- Upper half of a C-shaped corner post, open inward, under a solar array's plate.
- Datum: the upper outer edge at mid-width; x inward, y along the edge to the left when looking inward, z down, in mm.
- Plate above: countersunk 2.5 mm holes at (x 8.5, y 6.35) and (x 19, y -6.35).
- The post's lower half has its upright face at x 1.5, from z 3.1 to the foot at z 26.6. Its 2.5 mm holes are at (y -6.35, z 8.5) and (y 6.35, z 19).
- The post's outer face must stay smooth.
- A socket screw's head ends at z 21.75, x 12. A key arm 20 mm long must fit between it and this part.
- 100 N down on the plate over the post; 150 °C.
- Two a year.

A bent angle joins a horizontal plate to an upright with no machining from solid. I laser-cut it, bend it and drill it in a jig, so the holes do not inherit the bend's scatter.

The sheet is 1.5 mm thick. The key leaves at most 1.75 mm for the flange. Taken at mid-flange, 100 N bends the 25.4 mm wide web to 100 x 11.75 / 9.5 = 123 MPa, and to about 144 MPa through its upper rivet hole, if the plate gives no help. 6061-T4 typically yields near 145 MPa, so the post relies on the plate's help and has to be tested. T4 also accepts the 1.5 mm inside radius, where T6 tends to crack.

Both legs are 25 mm long. The upright one ends 1.6 mm above the post's foot and so carries nothing into it directly.

The upright leg's two rivet holes are countersunk from outside to keep the face smooth. The pairs sit on diagonals, which spaces them 16.5 mm apart against twisting.

CAD program (build123d, mm):

```python
"""Outer elbow left."""

from build123d import *

RIVET_HOLE = 2.5
RIVET_HEAD = 4.4
RIVET_ANGLE = 90
ELBOW_T, ELBOW_R = 1.5, 1.5
ELBOW_W = 25.4
OUTER_LEG = 25
RIVET_SPREAD = 6.35
WEB_RIVETS = (8.5, 19)  # below the top plate, the upper one inboard
FLANGE_RIVETS = (8.5, 19)  # in from the plate's edge


def web_rivets(hand):
    """(y, depth below the top plate) of a post's two rivets."""
    return [(hand * RIVET_SPREAD, WEB_RIVETS[0]), (-hand * RIVET_SPREAD, WEB_RIVETS[1])]


def flange_rivets(hand):
    return [(FLANGE_RIVETS[0], -hand * RIVET_SPREAD), (FLANGE_RIVETS[1], hand * RIVET_SPREAD)]


def angle_section(flange, web, thickness, radius):
    """A bent angle with its outer corner on the origin, the flange along +x and the web along z (down if negative)."""
    way = 1 if web > 0 else -1
    with BuildSketch(Plane.XZ) as section:
        Polygon((0, 0), (flange, 0), (flange, way * thickness), (thickness, way * thickness), (thickness, web), (0, web), align=None)
        fillet(section.vertices().sort_by_distance((thickness, way * thickness))[0], radius)
        fillet(section.vertices().sort_by_distance((0, 0))[0], radius + thickness)
    return section.sketch


def outer_elbow(hand):
    section = angle_section(OUTER_LEG, -OUTER_LEG, ELBOW_T, ELBOW_R)
    with BuildPart() as elbow:
        extrude(section, amount=ELBOW_W / 2, both=True)
        with Locations(*flange_rivets(hand)):
            Hole(RIVET_HOLE / 2, depth=ELBOW_T)
        with Locations(*[Pos(0, y, -drop) * Rot(0, -90, 0) for y, drop in web_rivets(hand)]):
            CounterSinkHole(RIVET_HOLE / 2, RIVET_HEAD / 2, depth=ELBOW_T, counter_sink_angle=RIVET_ANGLE)
    return elbow.part


def make_outer_elbow_right():
    return outer_elbow(1)


with BuildPart() as elbow:
    add(mirror(make_outer_elbow_right(), Plane.XZ, mode=Mode.PRIVATE))

result = elbow.part
```
